- Encloses the wiring space at the back of an 85 mm square motor, and holds the cable entry. Service staff take it off to change the lead.
- Datum: the cover's rim, on the motor axis.
- The motor's rear shield offers four M4 threads at ±22.5, ±37.5 mm in stop pads level with the rim. A gasket lies just inside the outline and is held at 1.6 mm. Four lugs, outer faces 39.3 mm from the axis, reach 2.4 mm past the rim.
- Inside, a terminal strip reaches 17.4 mm past the rim, and spare loops of four 1 mm² cores need room behind it.
- Cable gland: M20 x 1.5, 6 mm of thread, 26.5 mm across corners, on one flat side. It joins the lead's screen to the cover, which is earthed through the stop pads, so the faces at gland and pads stay bare.
- Corners must clear M6 screws and a key on a 70 mm square.
- At most 60 mm deep. IP54; 10,000 a year.

A deep, thin-walled box with an earthed, screened cable entry asks for metal, and at 10,000 a year that means die-cast A380. The walls are 3 mm and the depth is 41.4 mm, which leaves 21 mm behind the terminal strip for the loops.

The screws stay outside the seal. Each sits in a recess open at the side, and the room's wall curves round it, so no screw hole needs sealing. The recesses are 4 mm deep and hide the heads. The holes under them are 37 mm long, too long for one slender core pin with draft, so two pins meet 14 mm below the head.

A 3 mm wall would give the gland two turns of thread at most. Under the gland the wall thickens to give at least 5.6 mm, nearly four turns, and a 28 mm flat is milled outside for its O-ring. The inner walls sit 0.2 mm outside the lugs, which locate the cover before the screws go in.

The part in build123d (millimetres):

```python
"""Terminal cover."""

from math import radians, sin, sqrt, tan
from build123d import *

FRAME = 85
MOUNT_PITCH = 70
FLUTE_R, FLUTE_FLARE, EDGE_R = 7, 12, 2.5  # corner recesses that clear the mounting screws
FRONT_L, STATOR_L, REAR_L, MOTOR_L = 14.5, 66, 17.5, 141
TIE_X, TIE_Y = 22.5, 37.5
M4_CLEAR = 4.5
DRAFT = 1
CORE_DRAFT = 3
CAST_R = 1
WALL = 3
GASKET_GAP = 1.6
COVER_L = MOTOR_L - FRONT_L - STATOR_L - REAR_L - GASKET_GAP
COVER_EDGE_R = 1.5
ROOM_DRAFT = 1.5
RECESS_R, RECESS_DEPTH = 5.5, 4
COVER_WAIST = 14  # the two core pins of a screw hole meet this far under the head
GLAND_Z = 21 - COVER_L
GLAND_SEAT_D, GLAND_SEAT_Y = 28, FRAME / 2 - 0.9
GLAND_PAD_Y, GLAND_PAD_Z = 36, -7
GLAND_D = 20
GLAND_THREAD_L = 6
UP = (Align.CENTER, Align.CENTER, Align.MIN)
DOWN = (Align.CENTER, Align.CENTER, Align.MAX)


def lean(length, angle):
    return length * tan(radians(angle))


def tie_places():
    return GridLocations(2 * TIE_X, 2 * TIE_Y, 2, 2)


def upright(x, y, z):
    """A seat on top of the housing."""
    return Plane((x, y, z), x_dir=(1, 0, 0), z_dir=(0, 1, 0)).location


def rounded_outline(*quarter):
    """An outline mirrored about both axes, from the corners (x, y, radius) of its first quarter."""
    corners = [(sx * x, sy * y, r) for sx, sy in ((1, 1), (-1, 1), (-1, -1), (1, -1)) for x, y, r in quarter[::sx * sy]]
    with BuildSketch() as outline:
        Polygon(*[c[:2] for c in corners], align=None)
        for x, y, radius in corners:
            fillet(outline.vertices().sort_by_distance((x, y, 0))[0], radius)
    return outline.sketch


def flute_corners(inset):
    half, flute = FRAME / 2 - inset, FLUTE_R + inset
    apex = MOUNT_PITCH / 2 - flute / sin(radians(45 + FLUTE_FLARE)) / sqrt(2)
    edge = apex - lean(half - apex, FLUTE_FLARE)
    return (half, edge, EDGE_R), (apex, apex, flute), (edge, half, EDGE_R)


def body_outline(inset=0):
    """The fluted square that shields, stator and cover share."""
    return rounded_outline(*flute_corners(inset))


def room_outline():
    """The terminal room at the cover's rim, inside the four screw columns."""
    column = RECESS_R + WALL
    with BuildSketch() as room:
        add(body_outline(WALL))
        with tie_places() as columns:
            Circle(column, mode=Mode.SUBTRACT)
        on_columns = [v for v in room.vertices() if any(abs((Vector(v) - c.position).length - column) < 0.01 for c in columns)]
        fillet([v for v in on_columns if abs(abs(v.Y) - TIE_Y) > 0.01], EDGE_R)
    return room.sketch


def recess_outline():
    """The four corner recesses for the cover screws, open to the outside."""
    with BuildSketch() as recesses:
        with Locations((TIE_X - RECESS_R, TIE_Y - RECESS_R)):
            RectangleRounded(2 * RECESS_R + 1, 3 * RECESS_R, RECESS_R, align=Align.MIN)
        mirror(about=Plane.YZ)
        mirror(about=Plane.XZ)
    return recesses.sketch


def cover_room():
    with BuildPart() as room:
        with BuildSketch(-Plane.XY):
            add(room_outline())
        extrude(amount=COVER_L - WALL, taper=ROOM_DRAFT)
        with BuildSketch(Plane.YZ):  # the top wall thickens for the gland's thread
            Polygon((FRAME / 2, 0), (GLAND_PAD_Y, GLAND_PAD_Z), (GLAND_PAD_Y - lean(COVER_L + GLAND_PAD_Z, ROOM_DRAFT), -COVER_L), (FRAME / 2, -COVER_L), align=None)
        extrude(amount=TIE_X, both=True, mode=Mode.SUBTRACT)
        fillet(room.faces().sort_by_distance((0, GLAND_PAD_Y, GLAND_Z))[0].edges().sort_by(Axis.X)[::3], COVER_EDGE_R)
        fillet(room.faces().sort_by(Axis.Z)[0].edges(), CAST_R)
    return room.part


def cover_pins():
    """The long core pins of the screw holes, from the rim."""
    length = COVER_L - RECESS_DEPTH - COVER_WAIST
    with BuildPart() as pins:
        with tie_places():
            Cone(M4_CLEAR / 2, M4_CLEAR / 2 + lean(length, ROOM_DRAFT), length, align=DOWN)
    return pins.part


def cover_casting():
    with BuildPart() as casting:
        with BuildSketch(-Plane.XY):
            add(body_outline())
        extrude(amount=COVER_L, taper=DRAFT)
        fillet(casting.faces().sort_by(Axis.Z)[0].edges(), COVER_EDGE_R)
        with BuildSketch(Plane.XY.offset(-COVER_L)):
            add(recess_outline())
        extrude(amount=RECESS_DEPTH, taper=CORE_DRAFT, mode=Mode.SUBTRACT)
        add(cover_room(), mode=Mode.SUBTRACT)
        add(cover_pins(), mode=Mode.SUBTRACT)
        with Locations((0, 0, RECESS_DEPTH - COVER_L)), tie_places():
            Cone(M4_CLEAR / 2 + lean(COVER_WAIST, ROOM_DRAFT), M4_CLEAR / 2, COVER_WAIST, align=UP, mode=Mode.SUBTRACT)
    return casting.part


with BuildPart() as cover:
    add(cover_casting())
    with Locations(upright(0, GLAND_SEAT_Y, GLAND_Z)):  # cable entry M20 x 1.5 (EN 60423)
        Cylinder(GLAND_SEAT_D / 2, WALL, align=UP, mode=Mode.SUBTRACT)
        Cylinder(GLAND_D / 2, 2 * GLAND_THREAD_L, align=DOWN, mode=Mode.SUBTRACT)

result = cover.part
```
